A welded 316 vacuum chamber, about 36 kg with door and load, has to be bolted down on two steel cross bearers. We need the piece between chamber and bearer, one on each bearer: 400 a year.

Take the bearer's top and the chamber's centre line as datum. The chamber's underside is 12 above the bearer and 220 wide. The bearer runs across, under the full width, and its top is flat over 32 between the bend radii. It has M6 nuts 121 to each side of the centre.

The screws go in from above, beside the chamber. Later a generator tray is slid in over the right-hand end, with its underside 15 above the bearer, and nothing may catch it. Normal room air; the chamber is electropolished after welding.

The gap is 12 and the bearer supports it all along, so a solid flat bar of 12 mm does the job in pure compression. I use 316 because it is welded to the chamber and polished with it. It is sawn to 264 from bar 30 wide, which lies within the bearer's flat 32.

The ends stand 22 beyond the chamber, and the 7 mm holes sit 11 outside its wall. That leaves 4 between wall and counterbore, so a key goes straight down.

The counterbore, 14 across and 6 deep, is there for the tray. An M6 head on its washer is 7.6 high. On top of the bar it would reach 19.6 and block the way; sunk by 6, it ends at 13.6, and the tray passes with 1.4 to spare.

The part in CadQuery (millimetres):

```python
"""Chamber foot. Its screws are sunk, so that the generator passes over them."""

import cadquery as cq

FRAME_T = 2
BEARER_H = 30
BEARER_TOP = FRAME_T + BEARER_H
CH_H = 150
CH_SIZE = 200
PLATE_T = 6
CH_OUT_H = CH_SIZE + 2 * PLATE_T
CH_FOOT_L, CH_FOOT_W, CH_BOLT_X, CH_BOLT_HOLE, CH_COUNTERBORE = 264, 30, 121, 7, (14, 6)
CH_FOOT_T = CH_H - CH_OUT_H / 2 - BEARER_TOP

result = (
    cq.Workplane("XY")
    .box(CH_FOOT_L, CH_FOOT_W, CH_FOOT_T, centered=(True, True, False))
    .faces(">Z")
    .workplane(origin=(0, 0, CH_FOOT_T))
    .pushPoints([(-CH_BOLT_X, 0), (CH_BOLT_X, 0)])
    .cboreHole(CH_BOLT_HOLE, *CH_COUNTERBORE)
)
```
